The last thing to wipe the floor behind a scrubbing robot is a rubber blade, which holds the water back until suction lifts it. Angles and radii are from the squeegee's pivot, heights from the floor.

Requirements:
- Cover a wet path 600 mm wide with at least 75 mm to spare at each side.
- Lie against a carrier of radius 598 mm that spans ±38.3°, from 22 to 60 high.
- Hang on four 4 mm pins at ±10° and ±20.5°, 40 high, which stand 3.5 mm out of the carrier. A steel band then covers them and must lie flat.
- Let two M5 screws pass at ±30.6°, 40 high.
- Bend to a trailing edge under a light load, on wet and slightly uneven floors. At the heights given here the blade just touches the floor. Two castors behind it carry the squeegee, and the nuts on their stems let it down until the blade bends.
- Be a wearing part that dealers replace.

Wiping needs a supple rubber with a clean edge, so I use natural rubber. The blade is cut flat from sheet and simply laid round the carrier. A moulded curve would need a tool and gain nothing.

It is 4 mm thick. That is just more than the pins stand out, so the band presses on rubber and not on steel.

The blade spans ±40.4°, about 846 mm along the arc and 780 mm straight across. This gives 90 mm beyond the wet path at each side. The ends run about 22 mm past the carrier.

From the floor it rises 59 mm and ends 1 mm below the carrier's top, clear of whatever is mounted there. The lowest 22 mm hang free and bend.

Four 4.5 mm holes fit over the pins and hold the blade in place while the band goes on. Two 6 mm holes pass the screws, so a dealer undoes only two screws to change it.

The part in CadQuery (millimetres):

```python
"""Rear blade."""

import math
import cadquery as cq

SIDES = (1, -1)


def bore(body, places, d, depth, start=0):
    """Holes under the places, from start to depth."""
    for at in places:
        body = body.cut(cq.Workplane(at).workplane(offset=-start).circle(d / 2).extrude(start - depth))
    return body


PIVOT_Y = -212
CARRIER_R = (568, 598)
CARRIER_Z = (22, 60)
BLADE_T = 4
BLADE_ARC = 40.4
BAND_T = 1.5


def on_arc(radius, degrees, z=None):
    point = (radius * math.sin(math.radians(degrees)), PIVOT_Y + radius * math.cos(math.radians(degrees)))
    return point if z is None else (*point, z)


def radial_seats(radius, angles, z):
    return [
        cq.Plane(
            origin=on_arc(radius, s * a, z),
            xDir=(0, 0, 1),
            normal=(math.sin(math.radians(s * a)), math.cos(math.radians(s * a)), 0),
        )
        for a in angles
        for s in SIDES
    ]


def arc_wall(radii, half, heights):
    return (
        cq.Workplane("XY", origin=(0, 0, heights[0]))
        .moveTo(*on_arc(radii[0], -half))
        .threePointArc(on_arc(radii[0], 0), on_arc(radii[0], half))
        .lineTo(*on_arc(radii[1], half))
        .threePointArc(on_arc(radii[1], 0), on_arc(radii[1], -half))
        .close()
        .extrude(heights[1] - heights[0])
    )


BAND_SCREWS = radial_seats(CARRIER_R[1] + BLADE_T + BAND_T, (30.6,), 40)
BLADE_PINS = radial_seats(CARRIER_R[1], (10, 20.5), 40)

blade = arc_wall((CARRIER_R[1], CARRIER_R[1] + BLADE_T), BLADE_ARC, (0, CARRIER_Z[1] - 1))
blade = bore(blade, BAND_SCREWS, 6, 7)
blade = bore(blade, BLADE_PINS, 4.5, 1, -BLADE_T - 1)

result = blade
```
